- Front post and lamp hood of a toy quadcopter; 30,000 a year.
- Datum: x from the centre plane, y rearward from the middle, z from the ground.
- Bottom plate: rim at z = 21.5, front edge at y = −81.8. One screw comes up at (0, −78.2); two 2.2 mm pins stand at (±8.85, −79.5) up to z = 23.3.
- Front hub: stands on the bottom plate behind the post, with its front face at y = −74.3, up to z = 31.5.
- Side plates: inner faces at x = ±15.3, screws at y = −60.5, z = 62.6.
- Lamp block: 15.8 × 12.8 mm, centred at z = 71.2, inserted from behind. Its 3.6 mm ears end at x = ±11, with a screw from each side at y = −70. It must stay level.
- Lamp leads run down to the bottom plate.
- Canopy: 1 mm skin, top at z = 79.7 near y = −46.6. It is cut away round the hood, out to x = ±11.6 and back to y = −44.6. Its front edge is hooked in by hand, and presses down with about 2.5 N in a hard landing.
- Blade tips pass at x = ±19, z = 43 to 48.

Lamps from behind and leads running down both ask for a shell that is open at the back. So this is an ABS shell with 1 mm walls, a little thicker in the waist. The cavity leaves forward and the core backward; slides form the cheeks and the foot.

The post stands on the rim with the pins in its inside corners and one screw in a boss. At blade height it narrows to 17 mm at most, which leaves over 10 mm to the tips. Above, it widens into a hood about 25 mm across with a window in front.

Bosses reach out to x = ±15.3 for the side plates. Inside, the lamp block's ears bear on the cheeks, and ribs above and below each ear keep the block from tilting about its screws.

For the canopy, each cheek has a nub with its underside at z = 79.85 and a ramp below it that ends at 78.2. The skin rides up the ramp and slips under the nub.

The part in build123d (millimetres):

```python
"""Nose."""

import math
from functools import cache
from build123d import *

DRAFT = 0.8
PILOT_D, CLEAR_D, BOSS_D = 1.35, 1.9, 3.8
RIM_Z = 21.5
CAGE_X = 15.3
NOSE_SCREW = (-60.5, 62.6)
NOSE = [(RIM_Z, -81.7, 11, -74.5, 13.7), (31.3, -82.4, 10.9, -74.5, 13.6), (35.3, -81.3, 11.1, -74, 13.7), (42.5, -79.1, 7.2, -69.5, 8.3), (52.8, -76.4, 7.4, -67.5, 8.5),
        (58.7, -74.8, 12, -57, 12.25), (73.5, -74.4, 12, -46, 12.4), (84, -70.4, 9, -45, 9.35)]
NOSE_BEVEL, HOOD_Z, HOOD_RIDGE = 0.6, 82.4, 0.6
NOSE_WALL = 1.0
NOSE_WINDOW = [(10.2, 62), (10.3, 73.3), (8.3, 80.5), (0, 81.1)]
NUB_AT, NUB_D, NUB_X = (-46.6, 80.65), 1.6, 12.5
RAMP, RAMP_T = [(-49.5, 74.7), (-49.5, 78), (-46.4, 78.2), (-40, 75.5), (-40, 74.9)], 1.6  # lifts the canopy's front edge under the nub
BEAD, BEAD_UP = [(-74, 59.5), (-73.7, 73.5), (-70.7, 81.3), (-68.7, 81.3), (-71.7, 73.2), (-72, 59.5)], 0.35  # along the front of each cheek
NOSE_FOOT_Y = -78.2
FOOT_BOSS_H = 5.5
LAMP_Z = 71.2
LAMP_PIVOT_Y = -70
LAMP_SEAT_X = 12.5
LAMP_EAR_D = 3.6
GUIDE_X, GUIDE_Y, GUIDE_T = 10.3, (-73.7, -64.5), 1.2  # ribs over and under each ear keep the block level


def across(half):
    """A whole outline from its right half."""
    return [*half, *((-x, y) for x, y in reversed(half) if x)]


def outline(points, plane=Plane.XY, inset=0.0, r=0.0):
    """A sketch of a polygon on a plane, set in by a wall and with its corners rounded."""
    area = sum(a[0] * b[1] - a[1] * b[0] for a, b in zip(points, [*points[1:], points[0]]))
    with BuildSketch(plane) as sketch:
        Polygon(*(points if area > 0 else points[::-1]), align=None)
        if inset:
            offset(amount=-inset, kind=Kind.INTERSECTION)
        if r:
            fillet(sketch.vertices(), r)
    return sketch.sketch


def oblong(x0, x1, y0, y1, plane=Plane.XY, r=0.0):
    return outline([(x0, y0), (x1, y0), (x1, y1), (x0, y1)], plane, r=r)


def discs(places, d, plane=Plane.XY):
    with BuildSketch(plane) as sketch:
        with Locations(*places):
            Circle(d / 2)
    return sketch.sketch


def level(z):
    return Plane.XY.offset(z)


def side(x):
    """The plane at x, with y and z as its coordinates."""
    return Plane.YZ.offset(x)


def station(y):
    """The plane at y, with x and z as its coordinates; it faces forward."""
    return Plane.XZ.offset(-y)


def lean(height):
    return height * math.tan(math.radians(DRAFT))


@cache
def nose_body(wall=0.0):
    """The waisted post and its hood, or with a wall the room in them, open at the back."""
    sections = []
    for k, (z, front, front_x, back, back_x) in enumerate(NOSE):
        flare, more = (back_x - front_x) / (back - front), 2 * wall
        thick = wall * (1.25 if 2 <= k <= 5 else 1) if k != 5 else wall * 1.3
        sections.append(outline(across([(front_x - thick - NOSE_BEVEL, front + wall), (front_x - thick + flare * (NOSE_BEVEL + wall), front + wall + NOSE_BEVEL), (back_x - thick + flare * more, back + more)]), level(z)))
    top, rise = HOOD_Z - wall, lean(50)
    with BuildPart() as body:
        loft(sections, ruled=True)
        roof = [(16, 0), (16, top - 7.6), (8.9 - 0.4 * wall, top), (0, top + HOOD_RIDGE)]
        loft([outline(across([(x, z + up) for x, z in roof]), station(y)) for y, up in ((-85, -0.3 * rise), (-35, 0.7 * rise))], mode=Mode.INTERSECT)
    return body.part


with BuildPart() as nose:
    add(nose_body())
    for way in (1, -1):  # beads, bosses for the side plates and the lamp block, and the nub and ramp between which the canopy slides
        with BuildPart(mode=Mode.PRIVATE) as bead:
            extrude(outline(BEAD, side(way * NOSE[-1][2])), way * CAGE_X)
            add(Pos(way * BEAD_UP, 0) * nose_body(), mode=Mode.INTERSECT)
        add(bead.part)
        extrude(discs([NOSE_SCREW], BOSS_D + 0.2, side(way * CAGE_X)), -way * 4, taper=-DRAFT)
        extrude(discs([(LAMP_PIVOT_Y, LAMP_Z)], BOSS_D + 0.4, side(way * LAMP_SEAT_X)), -way * 1.5)
        extrude(discs([NUB_AT], NUB_D, side(way * NUB_X)), -way * 3)
        with BuildPart(mode=Mode.PRIVATE) as ramp:
            extrude(outline(RAMP, side(way * NUB_X)), -way * RAMP_T)
            extrude(oblong(way * NUB_X, way * (NUB_X - RAMP_T), RAMP[0][1] - 1, HOOD_Z, station(RAMP[0][0])), RAMP[0][0] - RAMP[-1][0], taper=DRAFT, mode=Mode.INTERSECT)
        add(ramp.part)
    add(nose_body(NOSE_WALL), mode=Mode.SUBTRACT)
    for way, up in ((1, 1), (1, -1), (-1, 1), (-1, -1)):  # guides for the lamp block's ears
        z = LAMP_Z + up * LAMP_EAR_D / 2
        extrude(oblong(way * GUIDE_X, way * (GUIDE_X + GUIDE_T), z, z + up * GUIDE_T, station(GUIDE_Y[0])), GUIDE_Y[0] - GUIDE_Y[1], taper=DRAFT)
    extrude(outline(across(NOSE_WINDOW), station(-69.2)), 10, mode=Mode.SUBTRACT)
    extrude(oblong(-BOSS_D / 2, BOSS_D / 2, RIM_Z - 1, RIM_Z + FOOT_BOSS_H, station(NOSE_FOOT_Y + BOSS_D / 2)), 4.9, taper=-DRAFT)
    split(bisect_by=level(RIM_Z))
    extrude(discs([(0, NOSE_FOOT_Y)], PILOT_D, level(RIM_Z)), FOOT_BOSS_H, mode=Mode.SUBTRACT)
    extrude(discs([NOSE_SCREW], PILOT_D, Plane.YZ), CAGE_X, both=True, mode=Mode.SUBTRACT)
    extrude(discs([(LAMP_PIVOT_Y, LAMP_Z)], CLEAR_D, Plane.YZ), CAGE_X, both=True, mode=Mode.SUBTRACT)

result = nose.part
```
